This is one side plate of a curved timber jaw. From the jaw's pivot, with y toward the stem and z up, a timing bar's pin lies at (55, -95); both pins are 35 mm. Each is kept by a flag with an M8 bolt, at (-7, -41) and (59, -137). The jaw's skin butts against the plate's inner face. It is 6 mm thick, of 260 mm inside radius about (265, -98), and ends in a straight lip at (276, -372). The opposite jaw passes 15 mm outside the skin's end. The jaw works with 5.4 kN m, and the bar's pin loads this plate with 30 kN. Bark, grit and stones rub it all day. The maker builds 150 such jaws a year, with one of these plates in each.

The edge of this plate is what bites the stem, so I cut it from wear steel. Of the 15 mm available, 12 mm goes into thickness and 3 mm stays as clearance to the other jaw. The bar's pin then bears with 30,000 / (35 x 12) = 71 MPa.

The outline is one laser cut. It is deep round the two pins, where the torque enters, and tapers to a 14 mm tip that can slide under a lying stem. On the stem's side it stands well proud of the skin at the bend, so the plate grips and the skin is left as a backing with a weld along it. Large radii of 115 to 200 mm keep notches out of the bent part.

Both 35 mm bores are finished after welding and have a small lead-in on the outer face, where the pins enter. The two flag holes are tapped M8 in the plate itself.

The part in CadQuery (millimetres):

```python
"""Near front cheek. Its x and y are the brief's y and z; z = 0 is the inner face, against the skin."""

import math
import cadquery as cq


def polar(r, angle, about=(0, 0)):
    return (about[0] + r * math.cos(math.radians(angle)), about[1] + r * math.sin(math.radians(angle)))


LEAD = 0.5  # lead-in of bores
BIG_PIN = 35
FLAG_REACH = 42
FLAG_SCREW = 8
NEAR_CRANK = polar(110, -60)
CHEEK_T = 12
NEAR_CHEEK = [(-40, 40, 30), (-50, -185, 200), (65, -350, 190), (285, -383, 4), (287, -369, 4), (127, -286, 115), (110, -66, 45), (25, 44, 30)]
NEAR_FLAGS = (-100, -85)


def rounded(corners, thickness):
    """The plate with its outline through corners (x, y, radius)."""
    plate = cq.Workplane("XY").polyline([c[:2] for c in corners]).close().extrude(thickness)
    for x, y, r in corners:
        if r:
            plate = plate.edges(cq.selectors.NearestToPointSelector((x, y, thickness / 2))).fillet(r)
    return plate


def mouths(plate, bore):
    """The top edges of a plate's bores."""
    return plate.faces(">Z").edges("%CIRCLE").filter(lambda e: abs(2 * e.radius() - bore) < 0.01)


NEAR_FLAG_SCREWS = [polar(FLAG_REACH, a, at) for a, at in zip(NEAR_FLAGS, ((0, 0), NEAR_CRANK))]

cheek = (
    rounded(NEAR_CHEEK, CHEEK_T)
    .faces(">Z").workplane(origin=(0, 0, 0))
    .pushPoints([(0, 0), NEAR_CRANK])
    .hole(BIG_PIN)
    .faces(">Z").workplane(origin=(0, 0, 0))
    .pushPoints(NEAR_FLAG_SCREWS)
    .hole(FLAG_SCREW)
)
cheek = mouths(cheek, BIG_PIN).chamfer(LEAD)

result = cheek
```
